While a gantry's ram is being built and hung, nothing yet keeps its rails from sliding down out of their guide blocks. Design the stop for the top of each rail. The ram is a 110 mm square aluminium profile. On each side face a rail 23 wide and 22 high ends 12 mm below the profile's top. An 8 mm cap lies on the top and stays inside the side faces. The guide block straddles the rail: 48 wide, its body 5.5 to 40 mm off the face.

From the rail's centreline, toward the ram's front, M6 threads lie at −7 and +5 mm, 6 mm below the top; usable depth is over 12 mm. The profile's rear edge is at −25. The rail lies against a shoulder 3 mm high, which runs up to the profile's top and reaches from +11.5 to +17.5. The ram weighs 47 kg and hangs on two stops. In use it is never touched. 160 a year.

To catch the guide block, the stop has to stand out from the ram further than the 5.5 mm gap under the block's body; in line with the rail, where the block is open, it has to stand out further than the rail's 22 mm. It is 28 mm thick, so it overlaps that body by 22.5 mm on a strip 9.5 mm wide behind the rail, and by 6 mm above the rail.

It is 32 mm wide and 20 high. The lower 12 mm fill the space between the rail's end and the profile's top; the upper 8 stand beside the cap, level with it. The stop lies from −21 to +11 mm about the rail, so it stays inside the profile's rear edge and 0.5 mm clear of the shoulder.

Half the ram's weight is 230 N. Two M6 screws, 40 mm long, pass through 6.6 mm holes and take 12 mm of thread. Two rather than one keep the stop from turning when it is hit off-centre.

A piece sawn from S235 flat bar needs only the two holes. It is tumbled and blackened.

The part in FreeCAD (millimetres):

```python
"""Drop stop. Keeps a rail in its guide blocks while the ram is built and hung; in use the shock absorber ends the stroke at least 2 mm before it.

The origin lies 5 mm behind the rail's centreline and 2 mm below the profile's top; x points to the ram's front, y up, and z runs through the thickness."""

import FreeCAD as App
import Part
from FreeCAD import Vector

CLEAR = {4: 4.5, 5: 5.5, 6: 6.6, 8: 9, 10: 11, 12: 13.5, 16: 17.5, 24: 26}  # clearance holes, ISO 273


def row(count, pitch, middle=0):
    return [middle + (k - (count - 1) / 2) * pitch for k in range(count)]


DROP_STOP = (32, 28, 20)
DROP_STOP_X = -35  # this and the screws count from the ram's middle, where the rail's centreline is at -30
DROP_STOP_SCREWS = row(2, 12, -31)
DROP_STOP_SEAT = 12  # so much of its height lies on the profile, and the rest beside the cap

w, t, h = DROP_STOP
stop = Part.makeBox(w, h, t, Vector(-w / 2, -h / 2, 0))
for x in DROP_STOP_SCREWS:
    stop = stop.cut(Part.makeCylinder(CLEAR[6] / 2, t, Vector(x - DROP_STOP_X, (DROP_STOP_SEAT - h) / 2, 0)))

result = stop
Part.show(result)
```
